On a satellite boom, two thin upright brackets carry a sensor coil parallel to the tube. Something must hold the brackets apart and square while their joints set, and afterwards. Two are needed a year.

- Boom tube: 12 mm outside, aluminium, straight here. Everything slides on from its end.
- Brackets: 3 mm thick, with flat rings 18 mm across round the tube. Their facing sides are 64 mm apart.
- The coil's axis is 49 mm from the tube's; coil and sleeve weigh about 0.2 kg.
- 10 g in any direction, then vacuum.
- No drilling into the tube, which carries leads inside.

A 3 mm bracket has too little length on the tube to stand square by itself. A plain sleeve between the two gives each a flat face to rest on.

It is 16 mm bright bar in 6061-T6, drilled through on the lathe and faced to 64 mm. The outside needs no turning, and stays inside the brackets' 18 mm rings.

The 12.1 mm bore leaves 0.05 mm all round for adhesive, so the tube is not drilled. The bond covers π × 12 × 64 = 2,400 mm². Even if the coil's whole 20 N at 10 g pulled along the tube, the shear is under 0.01 MPa. A sideways pull is worse, as the coil sits 49 mm out: 20 × 49 = 980 N mm of twist, or 163 N at the tube's 6 mm radius. If the saddle's bond took it all, that is 0.07 MPa, still far below the 10 MPa or so that an epoxy bears. The wall is 1.95 mm, which gives the brackets a full ring to bear on. It is painted.

CAD program (CadQuery, mm):

```python
"""Coil saddle."""

import cadquery as cq

TUBE_D = 12
SADDLE_D = 16
SADDLE_LENGTH = 64

wall = (SADDLE_D - TUBE_D - 0.1) / 2

result = (
    cq.Workplane("XY")
    .circle(SADDLE_D / 2)
    .circle(SADDLE_D / 2 - wall)
    .extrude(SADDLE_LENGTH)
)
```
